- Throws a 2.4 g motor pod upright through 90° and holds it there. The weight needs about 0.3 N·mm.
- Torque wanted: at least 2 N·mm upright, and no more than 10 folded, so that the catch stays light.
- It sits round a 1.5 mm hinge pin, between two lugs 4.0 mm apart, and must not rub on the pin.
- From the pin's axis, the pod's cradle wall is 1.75 mm inboard. The faces that take the legs are 1.45 mm outboard.
- With the pod upright, one leg points up into the pod and the other down along a rib of the body. Each has 3.7 mm of room.
- Putting the pod into the body winds the spring by 40°.
- Needed: 400,000 a year.

A torsion coil round the pin uses space that is otherwise empty. Eight turns of 0.4 mm spring steel at 2.8 mm mean diameter give 206,000 x 0.4⁴ / (64 x 2.8 x 8) = 3.7 N·mm per radian.

The 40° wound in at assembly gives 2.6 N·mm upright. Folding adds 90°, which brings it to 8.3 N·mm. Bending stress at the inside of the coil is then about 1,480 MPa, which is within reach of spring wire this thin.

The close coil is 3.7 mm long and fits between the lugs. Its 2.4 mm bore stays clear of the pin, because the legs press the coil into the cradle. Both legs are straight and 3.4 mm long, so there are no hooks to form or to catch at assembly.

The model, in CadQuery:

```python
"""Pod spring. A torsion spring about z, as it sits with the pod upright.

The origin is on the coil's axis, 0.15 mm inboard of the pin's; x points outboard and y up.
"""

import cadquery as cq

COIL_WIRE = 0.4
COIL_R = 1.4
COIL_TURNS = 8
COIL_PITCH = 0.41
COIL_LEG = 3.4

length = COIL_TURNS * COIL_PITCH
coil = cq.Wire.makeHelix(COIL_PITCH, length, COIL_R, center=cq.Vector(0, 0, -length / 2))
start, end = coil.startPoint(), coil.endPoint()
start_dir, end_dir = coil.tangentAt(0), coil.tangentAt(1)
leg_start = start - start_dir * COIL_LEG
leg_end = end + end_dir * COIL_LEG

wire = cq.Wire.assembleEdges(
    [cq.Edge.makeLine(leg_start, start), *coil.Edges(), cq.Edge.makeLine(end, leg_end)]
)

result = (
    cq.Workplane(cq.Plane(origin=leg_start, xDir=cq.Vector(1, 0, 0), normal=start_dir))
    .circle(COIL_WIRE / 2)
    .sweep(cq.Workplane(obj=wire), isFrenet=True, transition="transformed")
)
```
